- Holds a junction box and a lead clip behind the head of an instrument mast.
- Datum: lower front corner of the head's flat left side, which is 120 mm high and 65 mm deep.
- The side has M5 holes 16 and 48 mm up, both 52 mm back.
- A 25 mm crossarm sticks out of it, centred 83 mm up and 45.5 mm back.
- The box has a base of 100 × 56 mm and two M4 screws 76 mm apart. It stands upright behind the head, its lead leaving downward.
- The clip, M6, grips that lead at least 60 mm below the box; a snagged lead pulls with 50 N.
- Outdoors. 3 needed a year.

All the fixings can share the plane of the head's side, so the piece stays flat: 3 mm 5052 sheet, laser cut, with no bend.

A tongue laps the head by 26 mm and takes the two M5 bolts. It stops 64 mm up, 6.5 mm under the crossarm, and above that the plate starts behind the head's edge, so the crossarm passes freely.

The main field runs back to 130 mm. The box sits there on two 4.5 mm holes, 30 and 106 mm up, and clears the head by 5 mm. A leg 42 mm wide drops 73 mm below the head and holds the clip 62 mm down, so the lead runs straight out of the box before it is gripped.

A 50 N sideways pull at the clip bends the leg's root by 50 × 62 / 63 mm³ = 49 MPa, which the sheet bears easily. It is powder coated.

CAD program (FreeCAD, mm):

```python
"""Mast wing. Carries the mast's junction box and lead clip; x runs up the mast and y to the rear. Its tongue lies on the head's side, under the crossarm."""

import FreeCAD as App
import Part
from FreeCAD import Vector

SHEET, BEND_R = 3, 4  # thickness of the sheet, and radius of the outline's corners; nothing is bent
JUNCTION_BOLTS = (-38, 38)
HEAD_DEEP = 65
HEAD_SIDE_H = 120
WING_DEEP, WING_LEG, WING_LEG_W, WING_TONGUE = 130, 73, 42, (64, 39)  # a plate runs on to the rear from the head's left side, and down in a leg
WING_BOLTS, WING_JUNCTION, WING_CLIP = ((16, 52), (48, 52)), (68, 98), (-62, 102)  # its bolts, junction box and lead clip: up the head, and from its front
CLEAR = {3: 3.4, 4: 4.5, 5: 5.5, 6: 6.6, 8: 9}  # clearance holes

(high, front), leg = WING_TONGUE, WING_DEEP - WING_LEG_W
points = [(0, front), (high, front), (high, HEAD_DEEP), (HEAD_SIDE_H, HEAD_DEEP), (HEAD_SIDE_H, WING_DEEP), (-WING_LEG, WING_DEEP), (-WING_LEG, leg), (0, leg)]
outline = Part.makePolygon([Vector(x, y, 0) for x, y in points + points[:1]])
wing = Part.Face(outline).extrude(Vector(0, 0, SHEET))
wing = wing.makeFillet(BEND_R, [e for e in wing.Edges if e.BoundBox.ZLength > SHEET / 2])

holes = []
for centres, d in ((WING_BOLTS, 5), ([(WING_JUNCTION[0] + s, WING_JUNCTION[1]) for s in JUNCTION_BOLTS], 4), ([WING_CLIP], 6)):
    for x, y in centres:
        holes.append(Part.makeCylinder(CLEAR[d] / 2, SHEET + 2, Vector(x, y, -1)))
wing = wing.cut(holes)

result = wing
Part.show(result)
```
